This is the backbone of a pipe inspection head that floods in use. Stations are from its middle, alike on both sides. Welded end plugs begin at 382 mm, with 70 mm bodies and 66.1 mm spigots, 8 mm long. Seal collars bored 70.4 mm are welded on from 202 to 221 mm. Outboard of each, a bladder support bored 70.9 mm is locked by six M8 screws at 228 mm, every 60 degrees from 30. Further collars, also bored 70.9 mm, slide from 309 mm outward. Cables and air tubes enter through the wall at 281 mm on the same angles, in grommets for 16 mm holes: five at one end, one at the other. The bladder pulls 6.4 kN between the supports, and lifting by the ends bends the middle with 100 N·m. We build six a year.

The bores around it call for a straight, smooth 70 mm outside, so I use standard 316 tube, 70 x 1.5 mm, sawn to 764 mm. At its tolerance of 69.65 to 70.35 mm it still enters the 70.4 mm collars, and its bore takes the plugs' spigots.

The wall is enough. At the ring of six 8.4 mm lock holes, 247 mm2 of steel remains, so 6.4 kN makes 26 MPa. Bearing under the M8 screws is 6,400 / (6 x 8 x 1.5) = 89 MPa. Lifting makes 18 MPa at the middle, and even the full 100 N·m would make only about 33 MPa at the weaker ring of 16 mm holes.

I drill all six 16 mm holes at both ends, though only six of the twelve carry a line. The spare ones let the tube flood and drain. Their edges end at 289 mm, 20 mm short of the sliding collars. All holes are drilled in a jig after welding, so that they line up with the welded collars.

The part in build123d (millimetres):

```python
"""Spine."""

from build123d import *

SIDES = 6
SECTOR = 360 / SIDES
SHEET = 2
CLEARANCE = {3: 3.4, 4: 4.5, 5: 5.5, 6: 6.6, 8: 8.4}
CAGE_L = 800
END_X = CAGE_L / 2 - SHEET - 2
SPINE_D, SPINE_WALL = 70, 1.5  # EN ISO 1127 D4 T3: 69.65 to 70.35 outside, 66.25 inside at least
PLUG_L = 12
PLUG_X = END_X - SHEET
SPINE_L = 2 * (PLUG_X - PLUG_L)
WAY_X = 281
WAY_D = 16
SUPPORT_X = 240
RIM_L = 24
LOCK_HOLE_D = CLEARANCE[8]
GUIDE_X = SUPPORT_X - RIM_L / 2
WAY_ANGLES = [SECTOR * (k + 0.5) for k in range(SIDES)]


def radial(angle, radius, z=0):
    """A place on a turned piece whose z axis points outward."""
    return Rot(0, 0, angle) * Pos(radius, 0, z) * Rot(0, 90, 0)


SPINE_WAYS = [radial(angle, SPINE_D / 2, end * WAY_X) for angle in WAY_ANGLES for end in (1, -1)]
SPINE_LOCKS = [radial(angle, SPINE_D / 2, end * GUIDE_X) for angle in WAY_ANGLES for end in (1, -1)]

with BuildPart() as spine:
    with BuildSketch():
        Circle(SPINE_D / 2)
        Circle(SPINE_D / 2 - SPINE_WALL, mode=Mode.SUBTRACT)
    extrude(amount=SPINE_L / 2, both=True)
    with Locations(*SPINE_WAYS):
        Hole(WAY_D / 2, 4 * SPINE_WALL)
    with Locations(*SPINE_LOCKS):
        Hole(LOCK_HOLE_D / 2, 4 * SPINE_WALL)

result = spine.part
```
